Job: close the underside of a wafer scriber's base and carry its driver board. The vacuum hose for the chuck rolls over its upper face in a loose loop, so that face must stay flat and free of edges.

The base measures 403 mm across and 575 mm deep over its panels. x counts from the centreline, y from the front edge.
- Side members above, with M5 nuts at x ±185, y 69, 289 and 489.
- Four feet below, flange Ø48, at x ±144, y 24 and 528. Their M6 studs are 10 mm long, and the nuts in the frame end 8 mm above its underside. The studs should fill those nuts.
- Board posts, M3, on an 80 × 50 mm pattern centred at (118, 449).
- Hose clip, M4, at (30, 93).

Each foot may press with 150 N. The machine must stay under 30 kg and is lifted by hand, so keep this light.

Clean, dry room. 40 a year, no tooling.

This is a cover with holes, carrying little more than a circuit board, so it is one flat sheet cut by laser: 5052-H32 aluminium, 403 × 575 × 1.5 mm, anodised.

- **Thickness:** the foot studs set the limit. Of their 10 mm, 1.5 mm is lost in the sheet and 8.5 mm remains, enough to fill nuts that end at 8 mm. A sheet over 2 mm would leave the last threads empty.
- **Weight:** 403 × 575 × 1.5 mm at 2.68 g/cm³ is 0.93 kg. The same sheet in steel would weigh 2.7 kg.
- **Feet:** they clamp the sheet against the frame, so their 150 N passes straight through it and doesn't bend it.
- **Holes:** all are plain clearance holes: six of 5.5 mm for the side members, four of 6.6 mm for the feet, four of 3.4 mm for the board and one of 4.5 mm for the hose clip. The laser makes them with the outline, and no threads or folds follow.

The model, in CadQuery:

```python
"""Floor. x = 0 is the centreline, y = 0 lies 269 mm behind the front edge, and z = 0 is the underside."""

import cadquery as cq

CLEAR = {2: 2.4, 2.5: 2.9, 3: 3.4, 4: 4.5, 5: 5.5, 6: 6.6}
FRONT, BACK = -269, 306
FOOT_H = 38.5
FOOT_X = 144
COVER_T = 1.5
FLOOR_T = 1.5
CELL = 30
SIDE_X = 185
HALF_W = SIDE_X + CELL / 2 + COVER_T
FRAME_LOW = FOOT_H + FLOOR_T
FRONT_CROSS_Y = -245
PILLAR_FRONT = 274
REAR_CROSS_Y = PILLAR_FRONT - CELL / 2
FLOOR_SCREWS = [(x, y) for x in (-SIDE_X, SIDE_X) for y in (-200, 20, 220)]
FEET = [(x, y) for x in (-FOOT_X, FOOT_X) for y in (FRONT_CROSS_Y, REAR_CROSS_Y)]
BOARD_AT = (118, 180)
BOARD_HOLES = (80, 50)
CLIP_EYE = 11
CHUCK_CLIP = cq.Plane(origin=(30, -165, FRAME_LOW), xDir=(0, -1, 0), normal=(0, 0, 1))  # aims the hose's loop at the bare front left of the floor
CHUCK_CLIP_SCREW = CHUCK_CLIP.toWorldCoords((CLIP_EYE, 0, 0)).toTuple()[:2]

floor = (
    cq.Workplane("XY", origin=(0, FRONT, 0))
    .box(2 * HALF_W, BACK - FRONT, FLOOR_T, centered=(True, False, False))
    .faces(">Z")
    .workplane(origin=(0, 0, 0))
    .pushPoints(FLOOR_SCREWS)
    .hole(CLEAR[5])
    .pushPoints(FEET)
    .hole(CLEAR[6])
    .pushPoints([CHUCK_CLIP_SCREW])
    .hole(CLEAR[4])
    .center(*BOARD_AT)
    .rarray(*BOARD_HOLES, 2, 2)
    .hole(CLEAR[3])
)

result = floor
```
